- Protects an optical encoder and its cable at the rear of a servo motor; removed when the encoder is serviced.
- Datum: the joint face, z rearwards.
- It fits over a round lip 82.9 mm across and 6 high, which carries an O-ring of 1.5 mm cord.
- The neighbour has four M4 threads, 10 deep, on the diagonals of a 91 mm circle.
- Keep free inside: 74 mm across up to z 36, for encoder, plug and the cable's bend.
- Room behind the joint: 80 mm, screw heads included.
- Coolant splash and dust, IP65; knocks during installation.
- 1,500 needed a year.

Knocks and coolant call for a stiff metal cup, and its shape draws straight out of a die. I cast it in A356 in a steel die with 2° of draft, then turn the mouth, drill and paint it.

It is 42 mm long with a 4 mm end wall, which leaves 38 mm inside for the cable's bend. The outside grows from 90 mm at the end to about 93 at the mouth.

The mouth is turned to 83 mm, 0.1 over the lip, with a chamfer that leads the O-ring in. That play is enough, as nothing inside is centred by the cover.

Four bosses run the full height, so long screws clamp straight down to the joint without bending the end wall. They stand outside the sealed bore, and their 4.5 mm holes need no washers or sealant.

The part in build123d (millimetres):

```python
"""Encoder cover."""

import math
from build123d import *

DRAFT = 2
BLEND_R = 1.5
SLOPE = math.tan(math.radians(DRAFT))
EDGE = 0.5  # lead-in chamfers
CLEARANCE = {2.5: 2.7, 3: 3.4, 4: 4.5, 5: 5.5, 6: 6.6}
DIAGONALS = (45, 135, 225, 315)
LIP_D = 83
LIP_L = 6
COVER_L = 42
COVER_D = 90
COVER_BORE, COVER_WALL = 78, 4
COVER_CIRCLE, COVER_BOSS_D, COVER_THREAD = 91, 9, (4, 10, 12)


def polar(radius, angle):
    return radius * math.cos(math.radians(angle)), radius * math.sin(math.radians(angle))


def on_circle(diameter, angles):
    return [polar(diameter / 2, angle) for angle in angles]


def outline(points, plane=Plane.XZ):
    """A closed sketch through the points; a third number rounds that corner."""
    with BuildSketch(plane) as sketch:
        Polygon(*[point[:2] for point in points], align=None)
        for u, v, radius in (point for point in points if len(point) == 3):
            fillet(sketch.vertices().sort_by_distance((u, v, 0))[0], radius)
    return sketch.sketch


COVER_SEAT = [(LIP_D / 2, LIP_L + EDGE), (LIP_D / 2, 2 * EDGE), (LIP_D / 2 + EDGE, 0)]


def cover_body(stock=0):
    """A cup with four screw bosses; stock lies on its mouth."""
    inside, height = COVER_BORE / 2, COVER_L + stock
    section = [(0, COVER_L), (COVER_D / 2 - EDGE, COVER_L), (COVER_D / 2 + EDGE * SLOPE, COVER_L - EDGE), (COVER_D / 2 + height * SLOPE, -stock),
               (inside + (height - COVER_WALL) * SLOPE, -stock), (inside, COVER_L - COVER_WALL, 3), (0, COVER_L - COVER_WALL)]
    with BuildPart() as body:
        with Locations((0, 0, -stock)), Locations(*on_circle(COVER_CIRCLE, DIAGONALS)):
            Cone(COVER_BOSS_D / 2 + height * SLOPE, COVER_BOSS_D / 2, height, align=(Align.CENTER, Align.CENTER, Align.MIN))
        Cylinder(LIP_D / 2 + 1, 4 * COVER_L, mode=Mode.SUBTRACT)
        revolve(outline(section), Axis.Z)
        fillet(body.edges(Select.NEW).filter_by_position(Axis.Z, COVER_L / 4, 3 * COVER_L / 4), BLEND_R)
    return body.part


with BuildPart() as cover:
    add(cover_body())
    revolve(outline([(0, LIP_L + EDGE), *COVER_SEAT, (0, 0)]), Axis.Z, mode=Mode.SUBTRACT)
    with Locations(*on_circle(COVER_CIRCLE, DIAGONALS)):
        Hole(CLEARANCE[COVER_THREAD[0]] / 2)

result = cover.part
```
